Inside the body of a research rover, a computer (1.1 kg), two servo drives (0.23 kg each) and an inertial unit (0.06 kg) must sit side by side on one removable carrier. From its centre, with x across and y along, it rests on four M4 posts 15 mm high at x ±65, y ±195. All units are held by M4 screws from above: the computer at x ±55, y 20 and 180; the drives at x ±55, y −72 and −148; the inertial unit at x ±24, y −10. Nobody can reach underneath once it is in place. Rails leave room for 160 × 430 mm. Jolts reach 2 g in a dry, sandy hall; one is needed a year.

The carrier has to hold 1.6 kg on four posts and give ten screws a thread that needs no hand below. I make it a flat plate of 5052, 150 × 410 × 3 mm, laser-cut. Self-clinching M4 nuts go into 5.4 mm holes from below, so each unit can be changed from above.

Two windows of 86 × 140 mm take out metal under the computer and the drives. They leave a 32 mm strip along each side, where the screws of those units sit, and a 70 mm bridge for the inertial unit.

At 2 g the load is 32 N. Taken at mid-span between posts 390 mm apart, it bends the plate with 3.1 N m. Both strips together, less a nut hole in each, then see 39 MPa, which is low for this alloy.

The model, in FreeCAD:

```python
"""Tray."""

import FreeCAD as App
import Part
from FreeCAD import Vector

CLEAR = {2.5: 2.9, 3: 3.4, 4: 4.5, 5: 5.5, 6: 6.6, 8: 9}  # ISO 273 medium
CLINCH = {3: 4.2, 4: 5.4, 5: 6.4}
SERVO_DRIVE_HOLES = 110
TRAY = (150, 410)
TRAY_HOLES = (130, 390)
TRAY_T = 3
TRAY_WINDOW = (86, 140)
TRAY_WINDOWS_Y = (-110, 100)
COMPUTER_AT, COMPUTER_HOLES, ARM_DRIVES_AT, IMU_AT, IMU_HOLES = (0, 100), (110, 160), [(0, -72), (0, -148)], (0, -10), 48


def grid(at, apart):
    """The four corners of a hole pattern."""
    return [(at[0] + i * apart[0] / 2, at[1] + j * apart[1] / 2) for i in (-1, 1) for j in (-1, 1)]


def pair(at, dx=0, dy=0):
    return [(at[0] + i * dx / 2, at[1] + i * dy / 2) for i in (-1, 1)]


def span(size, middle=0):
    return (middle - size / 2, middle + size / 2)


def plate(x, y, t, r=2):
    box = Part.makeBox(x[1] - x[0], y[1] - y[0], t, Vector(x[0], y[0], 0))
    return box.makeFillet(r, [e for e in box.Edges if e.BoundBox.ZLength > t / 2])


def pierce(shape, t, *holes):
    """Holes through a plate of thickness t: (diameter, points) for each size."""
    return shape.cut([Part.makeCylinder(d / 2, t + 2, Vector(x, y, -1)) for d, points in holes for x, y in points])


TRAY_SCREWS = grid(COMPUTER_AT, COMPUTER_HOLES) + [p for at in ARM_DRIVES_AT for p in pair(at, SERVO_DRIVE_HOLES)] + pair(IMU_AT, IMU_HOLES)

tray = plate(span(TRAY[0]), span(TRAY[1]), TRAY_T, 5)
for y in TRAY_WINDOWS_Y:
    tray = tray.cut(plate(span(TRAY_WINDOW[0]), span(TRAY_WINDOW[1], y), TRAY_T, 10))
tray = pierce(tray, TRAY_T, (CLEAR[4], grid((0, 0), TRAY_HOLES)), (CLINCH[4], TRAY_SCREWS))

result = tray
Part.show(result)
```
